An underwater vehicle's pressure hull is lowered from above into two cross supports and bolted there. Design the support; two are needed a year. Sizes are y from the centreline and z from the floor, in mm.
- Hull tube: 230 diameter, axis at z 285, resting on 3 mm rubber edge trim.
- Frame sides: inner faces at y ±196, up to z 388. Their brackets take M5 bolts at y ±177, z 312 and 352.
- Hull hold-down bolts: M5 at y ±154, z 373.
- Four 6 mm rods run along the hull at (±128, 285) and (±64, 174) and must not touch.
- Two rails on the hull, outer faces at y ±135, come down past the support up to z 388. The hull may arrive a few millimetres off.
- Load per support: 100 N down in air, 60 N up in water.
- Wet, pool and lake.

The hull comes from above, so the support is an open cradle, laser cut from 4 mm 6061-T6 and anodised.

The seat is an arc of 236 mm diameter, the tube plus 3 mm of trim all round. Above z 277 the mouth widens to ±139 mm. That clears the rails by 4 mm and the side rods by 8 mm, and the top 8 mm flares out by another 5 mm to guide the hull in. Two 16 mm notches, open upward, let the lower rods drop in with 5 mm round them. The trim goes in three lengths between and beside the notches.

Under the tube 32 mm of plate remains. As a straight beam between the bracket bolts, 100 N gives 8,850 N·mm on 683 mm³, or 13 MPa. The 57 mm arms hold both sets of bolts. The lower corners are cut off, and each shoulder has a 36 mm hole.

CAD program (build123d, mm):

```python
"""Saddle, drawn lying flat: x is the brief's y, y is the brief's height z from the floor, and the plate's thickness runs along z."""

import math
from functools import cache
from build123d import *

SIDES = (-1, 1)  # port and starboard, or below and above
CLEAR = {2: 2.2, 3: 3.2, 4: 4.5, 5: 5.5, 6: 6.6, 8: 9}
FRAME_W = 400
PLATE = 4
Y_OUT = FRAME_W / 2
Y_IN = Y_OUT - PLATE
POST_H = 388
PLATE_R = 4
CLEAT_GAUGE = 19
CLEAT_Z = 332
CLEAT_SADDLE_BOLT = 20
HULL_Z = 285
TUBE_D = 230
EAR_Y = 130
ROD_CIRCLE = 128
ROD_ANGLES = (0, 180, 240, 300)
RAIL_H = 30
RAIL_T = 5
RAIL_Z = POST_H - RAIL_H / 2
SADDLE_GAP = 139
SADDLE_KNEE = 240
SADDLE_KEEL = (90, 135)
SADDLE_HOLE, ROD_NOTCH, SADDLE_LEAD = (158, 250, 36), 16, (5, 8)
LINER_T = 3


def polar(radius, angles):
    return [(radius * math.cos(math.radians(a)), radius * math.sin(math.radians(a))) for a in angles]


def holes(d, points):
    """Round holes in the open sketch."""
    with Locations(*points):
        Circle(d / 2, mode=Mode.SUBTRACT)


CLEAT_SADDLE_HOLES = [(a * (Y_IN - CLEAT_GAUGE), CLEAT_Z + b * CLEAT_SADDLE_BOLT) for a in SIDES for b in SIDES]
RAIL_SADDLE_HOLES = [(a * (EAR_Y + RAIL_T + CLEAT_GAUGE), RAIL_Z) for a in SIDES]
ROD_POINTS = polar(ROD_CIRCLE, ROD_ANGLES)


@cache
def make_saddle():
    with BuildPart() as part:
        with BuildSketch() as flat:
            half = [SADDLE_KEEL, (Y_IN, SADDLE_KNEE), (Y_IN, POST_H)]
            Polygon(*half, *[(-y, z) for y, z in reversed(half)], align=None)
            holes(TUBE_D + 2 * LINER_T, [(0, HULL_Z)])
            mouth = [(SADDLE_GAP, HULL_Z - 8), (SADDLE_GAP, POST_H - SADDLE_LEAD[1]), (SADDLE_GAP + SADDLE_LEAD[0], POST_H)]
            Polygon(*mouth, *[(-y, z) for y, z in reversed(mouth)], align=None, mode=Mode.SUBTRACT)
            for y, z in ROD_POINTS[2:]:
                with Locations((y, HULL_Z + z + ROD_NOTCH)):
                    SlotCenterToCenter(2 * ROD_NOTCH, ROD_NOTCH, rotation=90, mode=Mode.SUBTRACT)
            fillet(flat.vertices().filter_by(lambda v: v.Y > SADDLE_KNEE - 1 or v.Y < SADDLE_KEEL[1] + 1), PLATE_R / 2)
            holes(SADDLE_HOLE[2], [(s * SADDLE_HOLE[0], SADDLE_HOLE[1]) for s in SIDES])
            holes(CLEAR[5], CLEAT_SADDLE_HOLES + RAIL_SADDLE_HOLES)
        extrude(amount=PLATE)
    return part.part


result = make_saddle()
```
